Two of these a year join the chassis of a combat robot to its plywood shell, one at each end of a 12 mm pine plank that lies between the side walls.

The datum is the corner where the plank's top meets the wall's inner face, at the middle of the joint; forward is positive. The plank has two M6 bolts, 12.5 mm from the wall, at -12.7 and +12.7 mm. The wall has two M6 bolts, 14 mm above the plank, at -38.1 and +25.4 mm. These positions are the same on the left and on the right. The wall bolts also locate the shell.

A blow on a front corner puts 320 N along one wall. The shell comes off for repairs, so the joint is undone often. I'd like one piece for both sides.

A bent strip does this job: one leg on the plank, one on the wall. I use 1.5 mm galvanised sheet, cut by laser and bent once. Each wall bolt takes 160 N, and 160 / (6 x 1.5) is 18 MPa in the hole.

Both legs are 24 mm, which leaves metal beyond the bolts, and the length of 96 mm covers the wall bolts. The bend has a 1.5 mm inside radius.

Turned round for the other side, the piece needs its wall holes at +38.1 and -25.4 mm instead. A row of seven holes at 12.7 mm pitch, even about the middle, serves both ways. They are 6.2 mm, close enough to locate the shell. The plank holes are 6.6 mm, so the plank can settle between the walls. The other holes in the flat leg, 8 and 5.5 mm, take no bolts.

CAD program (OpenSCAD, mm):

```openscad
// Angle. The heel lies on y; one leg runs along +x, the other up.

$fn = 96;

M6_CLEAR = 6.6;
M6_CLOSE = 6.2;
ANGLE_L = 96;
ANGLE_LEG = 24;
ANGLE_T = 1.5;
ANGLE_R = 1.5;
ANGLE_PITCH = 12.7;
// rows of holes, from the heel
ANGLE_INNER = 15.5;
ANGLE_OUTER = 12.5;
ANGLE_UP = 14;
ANGLE_FLAT_HOLES = [for (k = [-3:3]) [k % 2 == 0 ? ANGLE_INNER : ANGLE_OUTER, k * ANGLE_PITCH, [8, M6_CLEAR, 8, 5.5][abs(k)]]];
ANGLE_WALL_HOLES = [for (k = [-3:3]) k * ANGLE_PITCH];

eps = 0.1;

// A square with its corner at the origin rounded.
module heel_square(size, r) {
    hull() {
        translate([r, r]) circle(r);
        translate([r, 0]) square([size - r, size]);
        translate([0, r]) square([size, size - r]);
    }
}

module section() {
    difference() {
        heel_square(ANGLE_LEG, ANGLE_R + ANGLE_T);
        translate([ANGLE_T, ANGLE_T]) heel_square(ANGLE_LEG, ANGLE_R);
    }
}

module angle() {
    difference() {
        rotate([90, 0, 0])
            linear_extrude(ANGLE_L, center = true)
                section();
        for (h = ANGLE_FLAT_HOLES)
            translate([h[0], h[1], -eps])
                cylinder(d = h[2], h = ANGLE_T + 2 * eps);
        for (y = ANGLE_WALL_HOLES)
            translate([-eps, y, ANGLE_UP])
                rotate([0, 90, 0])
                    cylinder(d = M6_CLOSE, h = ANGLE_T + 2 * eps);
    }
}

angle();
```
